A chain turns the 3 t gantry of a radiotherapy machine. This is the large wheel, clamped between the bearing's turning ring and the gantry's hub.

- Chain: ISO 606 16A, from an 18-tooth sprocket; the wheel reduces 6:1.
- Turning ring: 650 to 740 mm in diameter. Hub: 640 to 730 mm.
- On a 685 mm circle, through both: 24 M16 bolts, the first at 7.5°; two 16 mm dowels at 0° and 180°; two M12 screws at 90° and 270°.
- The bearing's fixed ring, 830 mm across, lies 9 mm behind the clamped face.
- Cables pass through the middle.
- Torque: 2,000 N m, 3,500 N m at peak. During assembly a 15 mm locking pin in a tooth gap holds up to 10 kN m.
- The clamped faces set how true the gantry runs.

Six times 18 gives 108 teeth on a pitch diameter of 873 mm. The chain then pulls 4.6 kN, and 8.0 kN at peak.

The wheel is a flat ring of steel C45. At this size, laser cutting makes teeth, bore and outline in one pass without a gear cutter. Both faces are then ground flat and parallel to 12.3 mm, because the ring lies in the joint that sets the gantry's axis. That thickness also runs freely in the chain's 15.75 mm inner width.

With the lock in, 10 kN m puts 23 kN on one tooth, about 124 MPa over the pin's projected width.

The bore of 636 mm leaves the cables' way open. The bolts have 17.5 mm holes and clamp the wheel. The dowel holes are 16.5 mm, which centres it closely enough for a chain and lets it slip over dowels already pressed into the hub.

CAD program (CadQuery, mm):

```python
"""Gantry sprocket."""

import math
import cadquery as cq


def polar(radius, degrees):
    return radius * math.cos(math.radians(degrees)), radius * math.sin(math.radians(degrees))


def circle_of(d, count, start=0.0):
    return [polar(d / 2, start + 360 * k / count) for k in range(count)]


def turned(point, degrees):
    x, y = point
    return polar(math.hypot(x, y), math.degrees(math.atan2(y, x)) + degrees)


P13 = 12.7
CLEAR = {3: 3.4, 4: 4.5, 5: 5.5, 6: 6.6, 8: 9, 10: 11, 12: 13.5, 16: 17.5, 20: 22, 24: 26}  # ISO 273
SKIM = 0.4  # ground off the plate's two faces together
HUB_DOWEL_D = 16
RING_INNER = 650
RING_INNER_CIRCLE = 685
RING_BOLTS = 24
RING_BOLT = 16
# ISO 606 16A, 138 links
CHAIN_PITCH = 25.4
CHAIN_ROLLER = 15.88
CHAIN_WHEEL = 108
CHAIN_THICK = P13 - SKIM
HUB_DOWELS = circle_of(RING_INNER_CIRCLE, 2)
HUB_SCREWS = circle_of(RING_INNER_CIRCLE, 2, 90)
SPROCKET_DOWEL_HOLE = HUB_DOWEL_D + 0.5  # the dowels centre the sprocket within the run-out of ISO 606, and the hub bolts clamp it


def pitch_radius(pitch, teeth):
    return pitch / 2 / math.sin(math.pi / teeth)


def sprocket_outline(pitch, roller, teeth):
    """ISO 606 teeth with a gap on +x."""
    radius, seat, flank = pitch_radius(pitch, teeth), roller / 2 + 0.03, math.radians(68)
    low = (radius - seat * math.cos(flank), seat * math.sin(flank))
    tip = (radius + pitch / 4, low[1] + (radius + pitch / 4 - low[0]) / math.tan(flank))
    gap = [(tip[0], -tip[1]), (low[0], -low[1]), (radius - seat, 0), low, tip]
    outline = cq.Workplane("XY")
    for k in range(teeth):
        start, foot, bottom, end, top = [turned(point, 360 * k / teeth) for point in gap]
        outline = outline.lineTo(*start) if k else outline.moveTo(*start)
        outline = outline.lineTo(*foot).threePointArc(bottom, end).lineTo(*top)
    return outline.close()


wheel = (
    sprocket_outline(CHAIN_PITCH, CHAIN_ROLLER, CHAIN_WHEEL)
    .pushPoints([(0, 0)])
    .circle((RING_INNER - 14) / 2)
    .pushPoints(circle_of(RING_INNER_CIRCLE, RING_BOLTS, 180 / RING_BOLTS))
    .circle(CLEAR[RING_BOLT] / 2)
    .extrude(CHAIN_THICK)
)
dowel_holes = cq.Workplane("XY").pushPoints(HUB_DOWELS).circle(SPROCKET_DOWEL_HOLE / 2).extrude(CHAIN_THICK)
screw_holes = cq.Workplane("XY").pushPoints(HUB_SCREWS).circle(CLEAR[12] / 2).extrude(CHAIN_THICK)

result = wheel.cut(dowel_holes).cut(screw_holes)
```
